Top half of a folding quadcopter's body, 200,000 a year. Millimetres: leg tips z = 0, tail +y, left +x; the right side mirrors the left unless noted.

The lower half meets it at z = 33 at the nose, 27.8 from y = −11 to 16, and 17 from y = 24; between y = −34 and −11 the front arms' opening reaches up to 34.7. Its posts, bored for 1.7 mm screws from below, end at (19.5, −40.5, 34.7), (22.2, −23.6, 35.3) and (25.5, 41.7, 17.6).

Arms turn on the last two. Open or folded, a 1.6 mm lobe on the arm reaches 6.05 from the axis, at 203° (front) or 148° (rear) from +x, underside at z = 31.2 or 12.7. Hold it there well beyond 4.9 mN·m. Rings of 1 mm cord, 6 mm inside, lie round these axes on the arms, at z = 34.5 and 16.8, need squeezing to 0.8.

A sensor module seats at z = 44.45, with a spigot for its leads, 10.4 × 6.4 and 1.6 deep, at (0, 4.3); its screws, not mirrored, are at (6.8, −11.7) and (−6.8, 8.3). Lamp ovals, 5.2 × 10.8, long axis 78° from +x, centre on (20.9, −55.2). The battery, 28 wide and up to z = 19.6, slides in through the tail. The power button pushes up the flight board, top z = 25.5, at (0, −18).

The shell closes the body and also has to be the spring of four hinges. Injection-moulded ABS does both: it is tough at a 1.2 mm wall and tolerates repeated small bending.

At each hinge a finger hangs from the roof, 1.3 mm thick, 9 mm wide and 9 mm long, with its face 5.5 mm from the axis. A V groove receives the lobe. To leave it, the lobe bends the finger by at most 6.05 − 5.5 = 0.55 mm, 8.35 mm below its root, a strain of 1.5 × 1.3 × 0.55 / 8.35² = 1.5%. A rib ties the finger's root to the screw boss, so that the root does not give.

Six bosses land on the posts. Ribs beside the hinge bosses end at the same levels, z = 35.3 and 17.6, and so squeeze the rings to 0.8 mm. The cores of the two nose bosses are 5.8 mm deep, and the screws reach 4.8 mm into them. Cores of 7.8 mm would leave the wing's inner flank only about 0.36 mm thick beside their ends, against a wall of 1.2. The flank slopes at 54°, so 2 mm less depth leaves 0.36 + 2 × cos 54° = 1.54 mm.

A strut from the roof ends 0.05 mm over the flight board and backs it when the button is pressed. Pads give the sensor module a flat seat on the curved roof.

CAD program (CadQuery, mm):

```python
"""Upper shell."""

import math
import cadquery as cq

WALL, THIN = 1.2, 1.0  # of the shells; of arms, cases and ribs
DRAFT, SLIGHT = 1.0, 0.6  # degrees, outside and inside
LEAD_IN = 0.4
SMALL_CLEAR = 1.6
LARGE_PILOT = 1.35
LARGE_BOSS = 3.8
FRONT_ROTOR, FRONT_SWEEP, FRONT_FOLD = (82, -65.5, 38), -35, 116.7
REAR_ROTOR, REAR_SWEEP, REAR_FOLD = (94.5, 65.5, 19.5), 19, -101.5
ARM = 73  # hinge to rotor
NOSE = [(0, -69.2, 50), (24.7, -63.8, 14), (28.9, -11.5, 3)]
NOSE_RAKE = (33.2, 34.3, 0.7)  # the bonnet's front edge: from z, to z, and how far it leans back
BONNET = [(0, -67.9, 50), (15.3, -64.6, 1.2), (16.9, -20, 0)]  # the shut line round the bonnet
ROOF = [(-72, 33.3), (-50, 38.3), (-28, 42.2), (-6, 44.1), (16, 44.3), (38, 43.8), (60, 42.6)]  # y, z of the middle line
ROOF_HALF, ROOF_CROWN = 21.5, 400
ROOF_LINE, ROOF_LINE_RUN, SCRIBE = 11.5, (-44, 49), (0.5, 0.2)  # the two fine grooves: x, from and to, width and depth
WING = [(-66, 16.4, 32.8, 25), (-54, 18.8, 40.3, 25.7), (-42, 20.1, 44.5, 26.8), (-30, 20.6, 46.5, 27.9), (-18, 20.4, 47.1, 28.8), (-6, 19.9, 46.4, 29.4)]  # y, x and z of the brow, x of the flank
CABIN = [(12, 18.5, 18.5, 56.6), (27.8, 18.3, 18.1, 56.2), (33, 18.2, 15.6, 55), (41.6, 17, 14.2, 53.4)]  # z, half width at the waist and at the tail, y of the tail
SHOULDER = (47, 10.6, 7.8, 47)  # the same, at the end of the bevel round the cabin's roof
LUG = [(15, 24, 0), (30.7, 35, 1.5), (30.7, 48.5, 1.5), (15, 55.6, 0)]
LUG_TOP, LUG_BEVEL = ((18, 40, 26.2), (0.26, -0.08, 1)), ((30.7, 35, 20.8), (0.7, -0.8, 0.85))  # a point and the normal of each face
TAIL = 56.4
TRAY_Z = 26.6
NOSE_SEAM = 33
TAIL_SEAM = 17
LEDGE = TRAY_Z + WALL
SEAM_RISE = -45
SLOT_FRONT = -34.4
SLOT_TOP = 34.7
WAIST_SEAM = [(16, LEDGE), (24, TAIL_SEAM), (90, TAIL_SEAM)]  # y, z
BONNET_SEAM = [(-100, NOSE_SEAM), (SEAM_RISE, NOSE_SEAM), (SLOT_FRONT, SLOT_TOP)]
UPPER_SEAM = [*BONNET_SEAM, (-11.2, SLOT_TOP), (-11, LEDGE), *WAIST_SEAM]
LAMP, LAMP_TURN, LAMP_SIZE = (20.9, -55.2), -12, (2.6, 5.4)  # middle, angle and half axes of the oval
LAMP_SURROUND = (0.5, 0.25)  # width and depth of the recess round it
NOSE_SCREW, BOSS_CORES = (19.5, -40.5), (5.8, 9.6, 5.5)  # the upper shell's bosses are cored up to its wall, the nose's to just short of it
SQUEEZED = 0.8
THRUST_RIBS = (((110, 14), (270, 4.3), (0, 4.3)), ((90, 4.3), (270, 4.3), (0, 4.3)))  # front and rear: direction and reach of the ribs that press on a hinge's ring
ROOF_RIB = (-7.5, 39.5)  # y and lower edge of the rib across the cabin
FINGER, FINGER_R, FINGER_LONG, GROOVE_RAMP, PRELOAD = (1.3, 9), 5.5, 9, 40, 0.2  # section, the face's distance from the hinge, free length
LOBE_R, LOBE_D, LOBE_Z = 6.05, 1.6, (-6.8, -6.1)
ARM_RIM = -9
FRONT_DROP = 3.5
REAR_DROP = 2.7
SENSOR_AT = (0, -1.7, 44.45)
SENSOR_POST, SENSOR_PORT, SENSOR_PORT_Y = (6.8, 10), (8, 4), 6
PACK_HALF = 14
DECK_Z = 19.7
BOARD_T = 1.0
FLIGHT_Z = 24.5
BUTTON_AT = (0, -18)
BOARD_POST = 2.2  # width of the strut from the roof onto the flight board, behind the switch

XY, YZ, XZ = (cq.Plane.named(name) for name in ("XY", "YZ", "XZ"))


def slope(degrees):
    return math.tan(math.radians(degrees))


def polar(r, degrees, about=(0, 0)):
    return about[0] + r * math.cos(math.radians(degrees)), about[1] + r * math.sin(math.radians(degrees))


FRONT_HINGE, REAR_HINGE = polar(-ARM, FRONT_SWEEP, FRONT_ROTOR), polar(-ARM, REAR_SWEEP, REAR_ROTOR)
FRONT_HELD, REAR_HELD = FRONT_ROTOR[2] - FRONT_DROP + SQUEEZED, REAR_ROTOR[2] - REAR_DROP + SQUEEZED
HINGES = [(FRONT_HINGE, FRONT_SWEEP, FRONT_FOLD, FRONT_ROTOR[2], FRONT_HELD), (REAR_HINGE, REAR_SWEEP, REAR_FOLD, REAR_ROTOR[2], REAR_HELD)]
BODY_SCREWS = [(NOSE_SCREW, SLOT_TOP), (FRONT_HINGE, FRONT_HELD), (REAR_HINGE, REAR_HELD)]
BAY_HALF = PACK_HALF + 0.25
BOARD_TOP = FLIGHT_Z + BOARD_T
SENSOR_SEAT = SENSOR_AT[2] - 2.2  # under the roof, for the module's screws
SENSOR_POSTS = [(x * SENSOR_POST[0], y * SENSOR_POST[1]) for y in (1, -1) for x in (1, -1)]
SENSOR_SCREWS = [SENSOR_POSTS[2], SENSOR_POSTS[1]]  # two of the posts, on a diagonal


def rect(x0, x1, y0, y1, r=0):
    return [(x0, y0, r), (x1, y0, r), (x1, y1, r), (x0, y1, r)]


def centred(wide, long, r=0, at=(0, 0)):
    return rect(at[0] - wide / 2, at[0] + wide / 2, at[1] - long / 2, at[1] + long / 2, r)


def both_sides(half):
    """The corners of the left side, followed by their mirror images."""
    return half + [(-x, y, r) for x, y, r in half[::-1] if x]


def twins(*places):
    """Places of the left side with their mirror images."""
    return [(side * x, y) for x, y in places for side in (1, -1)]


def group(shapes):
    """Several features on one stack, to be added or cut together."""
    return cq.Workplane().newObject([s.val() for s in shapes])


def pair(*shapes):
    """Features of the left side with their mirror images."""
    return group([*shapes, *(s.mirror("YZ") for s in shapes)])


def outline(corners, inset=0.0, z=0.0, on=XY):
    """A closed outline through anticlockwise corners (x, y, radius), moved inward by inset, at height z over a plane."""
    points, runs = [cq.Vector(*c[:2]) for c in corners], []
    for k, corner in enumerate(corners):
        into, out = (points[k] - points[k - 1]).normalized(), (points[(k + 1) % len(points)] - points[k]).normalized()
        turn = math.atan2(into.cross(out).z, into.dot(out))
        inward = cq.Vector(-into.y - out.y, into.x + out.x).normalized()
        tip = points[k] + inward * (inset / math.cos(turn / 2))
        r = max(corner[2] - inset * math.copysign(1, turn), 0.1) if corner[2:] and corner[2] else 0
        reach = r * abs(math.tan(turn / 2))
        runs.append((tip - into * reach, tip + inward * math.copysign(r / math.cos(turn / 2) - r, turn), tip + out * reach))
    edges = []
    for run, following in zip(runs, runs[1:] + runs[:1]):
        if (run[0] - run[2]).Length > 1e-6:
            edges.append(cq.Edge.makeThreePointArc(*run))
        if (run[2] - following[0]).Length > 1e-6:
            edges.append(cq.Edge.makeLine(run[2], following[0]))
    return cq.Wire.assembleEdges(edges).moved(cq.Location(on) * cq.Location((0, 0, z)))


def loft(sections, ruled=False):
    return cq.Workplane(obj=cq.Solid.makeLoft(sections, ruled))


def prism(corners, z0, z1, draft=0.0, inset=0.0, on=XY):
    """An outline at z0, drawn out to z1 and narrowing by the draft."""
    base = outline(corners, inset, z0, on)
    if draft:
        return loft([base, outline(corners, inset + abs(z1 - z0) * slope(draft), z1, on)], True)
    return cq.Workplane(obj=cq.Solid.extrudeLinear(base, [], on.zDir * (z1 - z0)))


def pin(at, d, z0, z1, draft=0.0):
    """A round boss or hole, d across at z0 and narrowing toward z1 by the draft."""
    (low, r_low), (high, r_high) = sorted([(z0, d / 2), (z1, d / 2 - abs(z1 - z0) * slope(draft))])
    base = cq.Vector(*at, low)
    if draft:
        return cq.Workplane(obj=cq.Solid.makeCone(r_low, r_high, high - low, base))
    return cq.Workplane(obj=cq.Solid.makeCylinder(d / 2, high - low, base))


def boss(at, d, tip, root):
    """A drafted boss that is d across at its tip."""
    return pin(at, d + 2 * abs(root - tip) * slope(SLIGHT), root, tip, SLIGHT)


def rib(corners, tip, root, on=XY):
    """A drafted rib that has this outline at its tip."""
    return prism(corners, tip, root, -SLIGHT, on=on)


def pilot(at, d, mouth, floor):
    """A hole for a tapping screw, with its lead-in."""
    way = math.copysign(1, floor - mouth)
    return pin(at, d, mouth, floor).union(pin(at, d + 0.3, mouth, mouth + way * 0.25, 40))


def facing(at, degrees):
    """A level plane at that place, with its x turned by the angle."""
    return cq.Plane((*at[:2], 0), (*polar(1, degrees), 0), (0, 0, 1))


def under(seam):
    """All that lies below a seam (y, z)."""
    return prism([(seam[0][0], -30), (seam[-1][0], -30), *seam[::-1]], -70, 70, on=YZ)


def roof(depth):
    """All that lies under the bonnet and the cabin's roof, depth below their skin."""
    drop, sections = ROOF_HALF**2 / (2 * ROOF_CROWN), []
    for y, z in ROOF:
        section = (
            cq.Workplane("XZ", origin=(0, y, 0))
            .moveTo(-ROOF_HALF, z - depth - drop)
            .threePointArc((0, z - depth), (ROOF_HALF, z - depth - drop))
            .lineTo(ROOF_HALF, 0)
            .lineTo(-ROOF_HALF, 0)
            .close()
        )
        sections.append(section.val())
    return loft(sections)


def wing(depth):
    """The raised wing that carries the left headlamp."""
    sections = []
    for y, brow, top, flank in WING:
        corners = [(brow - 7, top - 16), (flank + 1.2, top - 16), (flank - 1, top - 0.9, 5), (brow, top + 0.15, 2.5), (brow - 7, top - 9.5)]
        sections.append(outline(corners, depth * (1 + y * y / 20000), -y, XZ))
    return loft(sections)


def lug_cap(depth):
    """The upper jaw of the left rear hinge, with its sloping top and the bevel along its front."""
    lug = prism(LUG, 12, 34, DRAFT, depth - 0.1)
    for point, normal in (LUG_TOP, LUG_BEVEL):
        face = cq.Plane(origin=point, normal=normal)
        lug = lug.cut(cq.Workplane(face).workplane(offset=-depth).rect(200, 200).extrude(100))
    return lug


def upper_skin(depth):
    """Bonnet, wings, cabin and lugs as one solid, depth inside their skin."""
    top = roof(depth).union(pair(wing(depth)))
    rows = [*CABIN[:-1], *((z - depth / 2, *sizes) for z, *sizes in (CABIN[-1], SHOULDER))]
    cabin = loft([outline(both_sides([(waist, -16, 0), (rear, tail, 3)]), depth, z) for z, waist, rear, tail in rows], True)
    low, high, back = NOSE_RAKE
    raked = [(x, y + back, r) for x, y, r in NOSE[:-1]] + NOSE[-1:]
    levels = [(30, NOSE), (low, NOSE), (high, raked), (50, raked)]
    nose = loft([outline(both_sides(half), depth - 0.05 + (z - 30) * slope(DRAFT), z) for z, half in levels], True)
    return cabin.union(nose).intersect(top).union(pair(lug_cap(depth)))


def lamp_oval(grow=0.0):
    """The left headlamp's oval, drawn up through the wing."""
    return (
        cq.Workplane(facing(LAMP, LAMP_TURN))
        .workplane(offset=NOSE_SEAM - 2)
        .ellipse(LAMP_SIZE[0] + grow, LAMP_SIZE[1] + grow)
        .extrude(16)
    )


def bay_mouth(z0, z1, reach):
    """The battery's way in through the tail, from its floor or lintel at z0 toward the seam."""
    return prism(rect(-BAY_HALF, BAY_HALF, TAIL - 4.4, TAIL + reach), z0, z1, -DRAFT)


def upper_mouth(reach=4):
    """Its lintel is chamfered."""
    lead_in = prism([(TAIL - LEAD_IN, DECK_Z), (TAIL + reach, DECK_Z), (TAIL + reach, DECK_Z + 2 * LEAD_IN), (TAIL + LEAD_IN, DECK_Z + 2 * LEAD_IN)], -BAY_HALF, BAY_HALF, on=YZ)
    return bay_mouth(DECK_Z, TAIL_SEAM - 1, reach).union(lead_in)


def finger_plane(hinge, sweep, fold):
    """The middle of a hinge's detent finger; x points away from the hinge."""
    way = sweep + 180 + fold / 2
    return facing(polar(FINGER_R + FINGER[0] / 2, way, hinge), way)


def finger_section():
    """A flat strip with a V groove, whose flanks the lobe touches."""
    a, b = FINGER[0] / 2, FINGER[1] / 2
    deep = LOBE_R - LOBE_D / 2 - FINGER_R + LOBE_D / 2 / math.cos(math.radians(GROOVE_RAMP)) - PRELOAD
    mouth = deep / slope(GROOVE_RAMP)
    return [(-a, -b, 0.4), (a, -b, 0.4), (a, b, 0.4), (-a, b, 0.4), (-a, mouth), (deep - a, 0, LOBE_D / 2 - 0.1), (-a, -mouth)]


def sensor_place(x, y):
    return SENSOR_AT[0] + x, SENSOR_AT[1] + y


def sensor_port(grow):
    return centred(SENSOR_PORT[0] + 2 * grow, SENSOR_PORT[1] + 2 * grow, 1 + grow, (0, SENSOR_PORT_Y))


def upper_fittings():
    """Bosses, thrust ribs and detent fingers under the left half of the roof."""
    fittings = [boss(NOSE_SCREW, LARGE_BOSS, SLOT_TOP, 50)]
    for (hinge, sweep, fold, arm_top, held), ribs in zip(HINGES, THRUST_RIBS):
        fittings.append(boss(hinge, LARGE_BOSS, held, 50))
        fittings += [rib(rect(0, reach, -WALL / 2, WALL / 2), held, 50, on=facing(hinge, way)) for way, reach in ribs]
        on, tip = finger_plane(hinge, sweep, fold), arm_top + LOBE_Z[0] + 0.05
        face, root = -FINGER[0] / 2, tip + FINGER_LONG
        upright = cq.Plane(on.origin, on.xDir, on.yDir * -1)
        lead_in = prism([(face - 1, tip - 0.1), (face + LEAD_IN + 0.1, tip - 0.1), (face - 1, tip + LEAD_IN + 1)], -FINGER[1], FINGER[1], on=upright)
        fittings.append(rib(finger_section(), tip, root + 0.5, on=on).cut(lead_in))
        fittings.append(rib(centred(FINGER[0] + 0.6, FINGER[1] + 0.6, 0.6), root, 50, on=on))
        fittings.append(rib(rect(face - FINGER_R, 0, -THIN / 2, THIN / 2), root, 50, on=on))  # ties the finger's root to the boss
    return fittings


def make_upper_shell():
    screws = [sensor_place(*at) for at in SENSOR_SCREWS]
    room = (
        upper_skin(WALL)
        .cut(pair(*upper_fittings()))
        .cut(rib(centred(50, WALL, 0, (0, ROOF_RIB[0])), ROOF_RIB[1], 50))
        .cut(group([pin(at, 4.4, SENSOR_SEAT, 50, -DRAFT) for at in screws]))
    )
    grooves = (
        prism(both_sides(BONNET), 30, 50)
        .cut(group([prism(both_sides(BONNET), 29, 51, 0, SCRIBE[0]), prism(centred(50, 2, 0, (0, BONNET[-1][1])), 29, 51)]))
        .union(pair(prism(rect(ROOF_LINE - SCRIBE[0], ROOF_LINE, *ROOF_LINE_RUN), 30, 50)))
        .cut(roof(SCRIBE[1]))
    )
    below = under(UPPER_SEAM).union(upper_mouth())
    for hinge, sweep, fold, arm_top, _ in HINGES:  # the fingers reach below the seam
        below = below.cut(pair(prism(centred(FINGER[0] + 1, FINGER[1] + 1), arm_top + ARM_RIM, 40, on=finger_plane(hinge, sweep, fold))))
    strut = rib(centred(BOARD_POST, THIN, 0.3, BUTTON_AT), BOARD_TOP + 0.05, 50).intersect(roof(WALL / 2))  # the strut that backs the flight board
    shell = (
        upper_skin(0)
        .cut(room)
        .cut(below)
        .union(strut)
        .cut(grooves)
        .cut(pair(lamp_oval()))
        .cut(pair(lamp_oval(LAMP_SURROUND[0]).cut(wing(LAMP_SURROUND[1]))))
    )
    # Pads and port under the obstacle module
    return (
        shell.union(group([pin(sensor_place(*at), 3.8, SENSOR_AT[2], SENSOR_AT[2] - 1.2, -DRAFT) for at in SENSOR_POSTS]))
        .cut(group([pin(at, SMALL_CLEAR, 40, 50) for at in screws]))
        .cut(prism(sensor_port(WALL + 0.1), 41, 46, on=facing(SENSOR_AT, 0)))
        .cut(group([pilot(at, LARGE_PILOT, z, z + deep) for (place, z), deep in zip(BODY_SCREWS, BOSS_CORES) for at in twins(place)]))
    )


result = make_upper_shell()
```
